A camera head of about 3 kg turns on one crossed-roller bearing, 20 by 36 by 8 mm. Its spindle drops through the bearing from above and ends level with the inner ring's lower face. Design what keeps the head from lifting out.

From that face downward: the spindle has a central M5 thread, and the inner ring is 27 mm in outside diameter. The fixed foot surrounds it with a 31 mm hole, 4 mm deep, and must never be touched as the head pans 60 degrees each way. Keep the whole fastening within 6 mm.

The worst load is the assembled head hanging upside down and being jolted; allow 300 N. It runs dry, in clean air, and ten are made a year.

A thick washer under the spindle is enough. At 25 mm outside it laps the inner ring by 2.5 mm all round, stays short of the ring's 27 mm edge, and leaves 3 mm to the fixed foot. The lap is π/4 × (25² − 20²) = 177 mm², so 300 N presses with 1.7 MPa.

It is 4 mm thick, which fills the foot's recess and ends flush with it. That is also enough to sink an M5 countersunk head: the cone takes 2.85 mm and leaves 1.15 mm of straight 5.5 mm hole below. Nothing stands out underneath.

I turn it from C360 brass bar, part it off and countersink it. Brass cuts cleanly and doesn't rust in the closed housing, and the load asks for nothing stronger.

The part in CadQuery (millimetres):

```python
"""Pan retainer, drawn upside down: z = 0 lies against the spindle and the inner ring, and +z points down in the head."""

import cadquery as cq

CLEAR = {2: 2.4, 3: 3.4, 4: 4.5, 5: 5.5, 6: 6.6, 8: 9, 12: 13}  # ISO 273 medium, but fine for M12
SINK = 2.24  # ISO 10642 head over thread diameter

SPINDLE_SHOULDER_R = 12.5
RETAINER_T = 4

result = (
    cq.Workplane("XY")
    .circle(SPINDLE_SHOULDER_R)
    .extrude(RETAINER_T)
    .faces(">Z")
    .chamfer(0.5)
    .faces(">Z")
    .workplane()
    .cskHole(CLEAR[5], 5 * SINK, 90)
)
```
